The shaft links the two sides of a toy rover's wheel-folding drive, so that both sides move together. Datum: its middle, x to the right.

It carries three plastic parts, all with D-bores 1.48 mm across and the flat 0.49 mm from the axis:

- a worm at each end, with a blind hole from x ±18.9 to ±24.6;
- a driven pinion with a long sleeve, x 10.9 to 18.7, whose inboard end needs a shoulder.

The sleeve runs in the right bearing, at x 17.75. On the left the shaft itself runs in a 1.65 mm seat at x -17.75. The two worms must stay in time with each other, and the right one goes on after the pinion, from the same end.

The pinion brings in about 8 mN m, half for each worm. The worms can also push inward with 6 N each, or as hard outward, when a nose on each worm takes the push. Their teeth work at a radius of 2 mm, around x ±22.1. Greased, indoors; 60,000 a year.

Timing is the real task here. Two flats, both 0.5 mm from the axis and in line, fix the angle of the left worm to the right one without any setting in assembly.

The shaft is 1.5 mm steel wire, 49.2 mm long, so its ends reach the floors of both worm holes. When the worms push inward, the two 6 N forces meet through the shaft and load no bearing.

The left flat is 5.9 mm long, 0.2 more than the worm's hole, and ends before the bearing, which keeps a full round journal. The right flat runs 13.7 mm, from the end to x 10.9. Pinion and worm both slide on along it, and its end is the pinion's shoulder.

Twist stresses it little: 4 mN m on the left half gives 4 / 0.66 = 6 MPa in shear, and somewhat more at the flats. Bending counts for more, and most when the worms push outward. 6 N at 2 mm from the axis make 12 N mm, and the teeth's side force of about 3 N, 4.3 mm beyond the right bearing, adds up to 13. The right flat runs through that bearing, inside the sleeve, and the section modulus there is 0.25 mm³, so that is 25 / 0.25 = 100 MPa, half of the 200 MPa or so at which soft steel yields. So a soft cold-heading steel is enough, cropped from wire with the flats pressed in. Both ends have a 0.15 mm chamfer to start the press fits.

The part in OpenSCAD (millimetres):

```openscad
// Cross shaft, drawn along z from its left end: the brief's x is z - 24.6 here. Its flats lie in line, and time the left worm to the right.

$fn = 96;
eps = 0.01;

MODULE = 0.5;
SWIVEL_TEETH = 42;
PINION_TEETH = 12;
PINION_W = 2.5;
CROSS_WORM_L = 6.4;
PIN_D = 1.5;
SHAFT_FLAT = 0.5;
SHAFT_POINT = 0.15;
SWIVEL_X = 32.2;
PINION_ANGLE = 41.5;
PINION_X = SWIVEL_X - MODULE * (SWIVEL_TEETH + PINION_TEETH) / 2 * cos(PINION_ANGLE);
CROSS_L = 49.2;
CROSS_WORM_FROM = PINION_X - CROSS_WORM_L / 2;
SWIVEL_MOTOR_L = 18.8;
OUTPUT_L = 4;
MOTOR_PINION_X = SWIVEL_MOTOR_L / 2 + OUTPUT_L - PINION_W;

// A box between the two given values on each axis.
module block(x, y, z) {
    translate([x[0], y[0], z[0]])
        cube([x[1] - x[0], y[1] - y[0], z[1] - z[0]]);
}

module shaft(length) {
    r = PIN_D / 2;
    rotate_extrude()
        polygon([
            [0, 0],
            [r - SHAFT_POINT, 0],
            [r, SHAFT_POINT],
            [r, length - SHAFT_POINT],
            [r - SHAFT_POINT, length],
            [0, length]
        ]);
}

CROSS_FLATS = [
    [-eps, CROSS_L / 2 - CROSS_WORM_FROM + 0.2],
    [CROSS_L / 2 + MOTOR_PINION_X, CROSS_L + eps]
];

difference() {
    shaft(CROSS_L);
    for (flat = CROSS_FLATS)
        block([SHAFT_FLAT, PIN_D], [-PIN_D, PIN_D], flat);
}
```
